A centrifuge's pockets are made for round-bottomed tubes. This part lets them take conical 15 ml tubes as well.

Datum: the lowest point inside the pocket, on its axis. The pocket's bottom is a hemisphere of 8.6 mm radius; from there the bore widens from 17.2 to 17.5 mm at the mouth, 82.6 mm up. The tube has a flat tip 4 mm across and widens over 22 mm to 16.9 mm. Its tip should stand as low as possible, since the field grows with the distance from the rotor's axis.

A filled tube weighs 22 g, centred 48 mm out. At 6,800 rpm it pulls 0.022 x 0.048 x 712² = 535 N. The pocket leans 33 degrees, so 535 x sin 33 = 290 N presses the tube down on this part.

It may be wetted by samples, and is steamed at 121 °C. Four go with each machine, 8,000 a year.

Standing on its tip alone, the tube would bear 290 / 12.6 = 23 MPa there. The adapter beds the flank too: over its 15 mm mouth the load comes to 290 / 177 = 1.6 MPa.

Outside it is 17 mm across with a round end of 8.5 mm radius, so it slips into the pocket and lies in its bottom. The pocket backs it, and the material is mostly squeezed. The floor is only 1 mm thick, which keeps the tip low.

It ends 20 mm up, where the wall is down to 1 mm. Carried on to the end of the tube's taper, the wall would shrink to 0.05 mm.

Medical polypropylene stands the steriliser, and 8,000 a year suit a simple injection mould. The tapered bore leaves its core freely. The gate sits on a small flat, 0.2 mm up from the round end, so that its mark does not lift the adapter off its bed.

The model, in FreeCAD:

```python
"""Cone adapter. It lies in a pocket's round bottom and beds a conical tube's tip and flank"""

import math
import FreeCAD as App
import Part
from FreeCAD import Vector

TUBE_D = 16.9
TUBE_CONE = 22
TUBE_TIP = 4
ADAPTER_D, ADAPTER_H, ADAPTER_FLOOR, ADAPTER_FLAT = 17, 20, 1.2, 0.2

r, mouth = ADAPTER_D / 2, TUBE_TIP / 2 + (ADAPTER_H - ADAPTER_FLOOR) * (TUBE_D - TUBE_TIP) / 2 / TUBE_CONE

flat_angle = -math.degrees(math.asin((r - ADAPTER_FLAT) / r))  # a flat for the gate
bottom = Part.makeSphere(r, Vector(0, 0, r), Vector(0, 0, 1), flat_angle, 0, 360)
body = Part.makeCylinder(r, ADAPTER_H - r, Vector(0, 0, r))
tube = Part.makeCone(TUBE_TIP / 2, mouth, ADAPTER_H - ADAPTER_FLOOR, Vector(0, 0, ADAPTER_FLOOR))
adapter = bottom.fuse(body).removeSplitter().cut(tube).removeSplitter()

result = adapter
Part.show(result)
```
